- A cable tie needs something to hold on to: this piece spans an opening, or two posts, in a robot's castings and keeps the harness in place behind it.
- It is screwed down at both ends on M5 threads 68 mm apart.
- The harness, up to 40 mm thick in its conduit, runs square across the middle.
- Ties up to 8 mm wide.
- Over an opening its seat is 88 × 28 mm.
- Load: about 1.5 kg of harness jolted at 3 g, so 50 N pulling away from it.
- Three in each robot, 1,500 a year. Some are in plain view, in a dusty hall.

Nothing here needs a third dimension, so it is a flat bar cut by laser from 3 mm mild steel, tumbled so it can't nick a tie, and zinc plated.

It measures 84 × 16 mm, with 5.5 mm holes at 68 mm and ends rounded at 4 mm. In the middle are two slots, 18 mm apart, each 9 mm long across the bar, so an 8 mm tie passes down one and up the other and pulls the harness against the bar.

The slots leave the weakest section: 7 mm of width, 3 mm thick, or 10.5 mm³. With 50 N, half at each end, the moment at a slot's inner edge is 25 × 27 = 675 N mm, which gives 64 MPa. That is well under the steel's 235. The piece is the same either way up and either way round, so it can't be fitted wrong.

CAD program (CadQuery, mm):

```python
"""Cable bridge. The bar that a cable tie holds the harness to."""

import cadquery as cq

CLEARANCE = {3: 3.4, 4: 4.5, 5: 5.5, 6: 6.6, 8: 9, 10: 11, 12: 13.5}
BRIDGE, BRIDGE_HOLES, TIE_SLOTS = (84, 16, 3), 68, (18, 4, 9)  # slots: pitch, width, length

slot = cq.Sketch().rect(*TIE_SLOTS[1:]).vertices().fillet(1)

result = (
    cq.Workplane("XY")
    .box(*BRIDGE, centered=(True, True, False))
    .edges("|Z")
    .fillet(4)
    .faces(">Z")
    .workplane(origin=(0, 0, BRIDGE[2]))
    .rarray(BRIDGE_HOLES, 1, 2, 1)
    .hole(CLEARANCE[5])
    .rarray(TIE_SLOTS[0], 1, 2, 1)
    .placeSketch(slot)
    .cutThruAll()
)
```
